An automatic lubricator rides on a robot carriage and feeds grease through a hose. It has no flange of its own, so it needs a base that also turns the grease sideways.

Datum: the lubricator's outlet axis, on the carriage's face.

- Lubricator: M10 × 1 stud, 12 mm long, pointing down. Above it comes a neck, 24 mm across and 8 mm high, then the body, 60 mm wide, which reaches 72 mm to one side and 24 mm to the other.
- Carriage: two M6 threads, 20 mm to each side of the datum, in line with the body's length.
- Hose fitting: M6 thread, 6 mm long, leaving at right angles to that line.
- The carriage may be upright, sideways or upside down, and accelerates at 2 m/s².
- 120 a year.

One solid block can be both bracket and manifold. I saw it from 60 × 25 aluminium bar, 102 mm long, about the body's own outline, mill one face down to a height of 24 mm, and drill the rest.

The outlet hole is 16 mm deep for the 12 mm stud, which leaves 4 mm free below the stud's end. A 5 mm bore comes in from the side at half height. Its lower half opens into that space, so the stud can't shut it off. The bore's mouth is tapped M6, 9 mm deep, for the hose fitting.

The two M6 screws pass down through the block, 20 mm from the outlet. Their heads are 6 mm high and fit into the 8 mm gap under the lubricator's body, beside its neck. They need no counterbores, but they must be tightened before the lubricator is screwed in. Aluminium resists grease and a dry hall, so the block stays bare.

The part in build123d (millimetres):

```python
"""Lubricator foot. Block under the lubricator; the hose leaves it at the side."""

from build123d import *

LUBE_X, LUBE_W, LUBE_H = (-72, 30), 60, 24  # foot under the lubricator

with BuildPart() as p:
    with Locations((sum(LUBE_X) / 2, 0, LUBE_H / 2)):
        Box(LUBE_X[1] - LUBE_X[0], LUBE_W, LUBE_H)
    with Locations((-20, 0, LUBE_H), (20, 0, LUBE_H)):
        Hole(3.3)
    with Locations((0, 0, LUBE_H)):
        Hole(5, 16)
    with Locations(Plane((0, LUBE_W / 2, LUBE_H / 2), z_dir=(0, 1, 0)).location):
        CounterBoreHole(2.5, 3, 9, LUBE_W / 2)

result = p.part
```
